One fixed part must carry the motor shaft's rear bearing and two circuit boards in a robot joint, 2,000 times a year. Taking the housing face it screws to as zero, forward positive, it passes through a 66 mm bore and enters a 48.8 mm bore, with three M2.5 on a 57 mm circle at 75°, 175° and 292° and a 2 mm pin at 195°; the 17 × 23 × 4 mm bearing starts at +4.2, takes 77 N either way and lies inside a rotor of 26 mm bore from +4.3, with the winding (37.6 mm bore) back to +2.3 and the rotor's hub at +10.1. Behind, a 45.6 mm disc spins between −2.5 and −0.2 on an 18.8 mm neck, boards rest at −4.5 (M2.5 at 9°, 104°, 246°) and −7.9 (45°, 135°, 215°, 325°) on a 55 mm circle, and a 9 mm wide lead bundle passes at 348°, outside a radius of 26 mm.

The bearing has to sit inside the rotor, so the seat has a nose 25.2 mm across, 0.4 mm clear of the spinning bore. Its wall round the 23.02 mm bearing seat is 1.1 mm. A shoulder with a 21.4 mm hole takes thrust one way. A retaining ring in a 23.6 mm groove, with a 0.8 mm land beyond it, takes the other.

It is turned from 6061-T6, with spigot, bearing seat and groove in one chucking so that the shaft runs true to the housing. The web behind the winding is 1.0 mm thick, and leaves 1.0 mm to the winding and 0.5 mm to the spinning disc.

Turning leaves a ring on the back of the 1.6 mm flange. Milling cuts it to seven 6 mm posts, tapped M2.5, at two heights for the two boards. A 12 mm notch is open to the rim, so the leads are laid in from the side and need no threading through.

CAD program (CadQuery, mm):

```python
"""Encoder seat. The solid's z runs forward from the rear board's rest, so the housing face lies at z = 7.9.

Names that end in _Z are stations from the joint's rear face, 9.3 behind that rest.
"""

import math
import cadquery as cq

EDGE = 0.2  # break on edges and at seams
LEAD = 0.3  # lead-in of pilots and seats
PILOT_PLAY = 0.02  # off the spigot
RING_BOND = 0.02
M25, M25_CLEAR = 2.5, 2.9
DOWEL_CLEAR = 2.3
STACK = 8
STATOR_Z = 23.5
ROTOR_L = 12
ROTOR_Z = STATOR_Z - (ROTOR_L - STACK) / 2
BEARING_6703 = (17, 23, 4)
REAR_BEARING_Z = 21.4
REAR_BEARING_END = REAR_BEARING_Z + BEARING_6703[2]
SNAP_T = 0.53
SNAP_GROOVE = 23.6
SNAP_SLOT = 0.7
SNAP_PLAY = 0.07
SNAP_LAND = 0.8
SNAP_END = REAR_BEARING_END + SNAP_T + SNAP_PLAY
HOUSING_STEP_Z = 17.2
SEAT_PILOT_D = 48.8
LEAD_WAY_ANGLE = 348
LEAD_WAY_W = 12
LEAD_WAY_R = 3.5
BOSS_D = 31  # behind the rear bearing
DRIVE_Z = 7.7
DRIVE_T = 1.6
ENCODER_Z = 11.7
ENCODER_T = 1
POST_PCD, POST_D = 55, 6
POST_ANGLES = [45, 135, 215, 325]
ENCODER_ANGLES = [9, 104, 246]  # the screws' heads stand clear of the chips on the drive board's back
SEAT_Z = DRIVE_Z + DRIVE_T
SEAT_D, SEAT_FLANGE_T, SEAT_SPIGOT_L = 64, 1.6, 1.3
SEAT_ROOM_D, SEAT_FLOOR_Z, SEAT_HOLE = 46.6, 17.5, 21.4
SEAT_NOSE_D, SEAT_NOSE_Z, SEAT_END_Z = 25.2, ROTOR_Z - 0.6, SNAP_END + SNAP_LAND  # reaches into the rotor
SEAT_PCD, SEAT_SCREW_ANGLES, DOWEL_ANGLE = 57, [75, 175, 292], 195
SEAT_NOTCH_IN = 25.5


def polar(pcd, angles):
    return [(pcd / 2 * math.cos(math.radians(a)), pcd / 2 * math.sin(math.radians(a))) for a in angles]


def chamfered(corners):
    """The points (diameter, z) of a closed half section, whose corners may carry a chamfer as a third number."""
    points = []
    for before, (d, z, *size), after in zip(corners[-1:] + corners, corners, corners[1:] + corners[:1]):
        if not size:
            points.append((d, z))
            continue
        for other in (before, after):
            dr, dz = (other[0] - d) / 2, other[1] - z
            share = size[0] / math.hypot(dr, dz)
            points.append((d + 2 * dr * share, z + dz * share))
    return points


def half_section(corners):
    return cq.Workplane("XZ").polyline([(d / 2, z) for d, z in chamfered(corners)]).close()


SEAT_FACE = HOUSING_STEP_Z - SEAT_Z
SEAT_BACK = SEAT_FACE - SEAT_FLANGE_T
ENCODER_POST, SEAT_NOSE_AT, SNAP_AT, SEAT_L = (z - SEAT_Z for z in (ENCODER_Z + ENCODER_T, SEAT_NOSE_Z, SNAP_END, SEAT_END_Z))
SEAT_SECTION = [
    (SEAT_HOLE, SEAT_FLOOR_Z - SEAT_Z), (SEAT_ROOM_D, SEAT_FLOOR_Z - SEAT_Z, LEAD), (SEAT_ROOM_D, SEAT_BACK), (SEAT_D, SEAT_BACK), (SEAT_D, SEAT_FACE, EDGE),
    (SEAT_PILOT_D - PILOT_PLAY, SEAT_FACE), (SEAT_PILOT_D - PILOT_PLAY, SEAT_FACE + SEAT_SPIGOT_L, LEAD), (BOSS_D, SEAT_FACE + SEAT_SPIGOT_L),
    (BOSS_D, SEAT_NOSE_AT, LEAD), (SEAT_NOSE_D, SEAT_NOSE_AT), (SEAT_NOSE_D, SEAT_L, EDGE),
    (BEARING_6703[1] + RING_BOND, SEAT_L, LEAD), (BEARING_6703[1] + RING_BOND, REAR_BEARING_Z - SEAT_Z), (SEAT_HOLE, REAR_BEARING_Z - SEAT_Z)]


def lead_way(inner, outer, height):
    """The way for the motor leads, between two distances from the axis."""
    return (
        cq.Workplane("XY")
        .box(outer - inner, LEAD_WAY_W, height, centered=(False, True, False))
        .edges("|Z").fillet(LEAD_WAY_R)
        .translate((inner, 0, 0))
        .rotate((0, 0, 0), (0, 0, 1), LEAD_WAY_ANGLE)
    )


seat = half_section(SEAT_SECTION).revolve(360, (0, 0, 0), (0, 1, 0))
seat = seat.cut(cq.Workplane("XY", origin=(0, 0, SNAP_AT - SNAP_SLOT)).circle(SNAP_GROOVE / 2).extrude(SNAP_SLOT))  # for the bearing's retaining ring

for angles, top in ((POST_ANGLES, 0), (ENCODER_ANGLES, ENCODER_POST)):  # posts of the two boards, tapped through
    posts = cq.Workplane("XY", origin=(0, 0, top)).pushPoints(polar(POST_PCD, angles)).circle(POST_D / 2).extrude(SEAT_BACK - top)
    seat = seat.union(posts)

for diameter, pcd, angles in (
    (M25, POST_PCD, POST_ANGLES + ENCODER_ANGLES),
    (M25_CLEAR, SEAT_PCD, SEAT_SCREW_ANGLES),
    (DOWEL_CLEAR, SEAT_PCD, [DOWEL_ANGLE]),
):
    seat = seat.cut(cq.Workplane("XY").pushPoints(polar(pcd, angles)).circle(diameter / 2).extrude(SEAT_FACE))

seat = seat.cut(lead_way(SEAT_NOTCH_IN, SEAT_D, SEAT_FACE))  # open to the rim: the leads are laid in from the side

result = seat
```
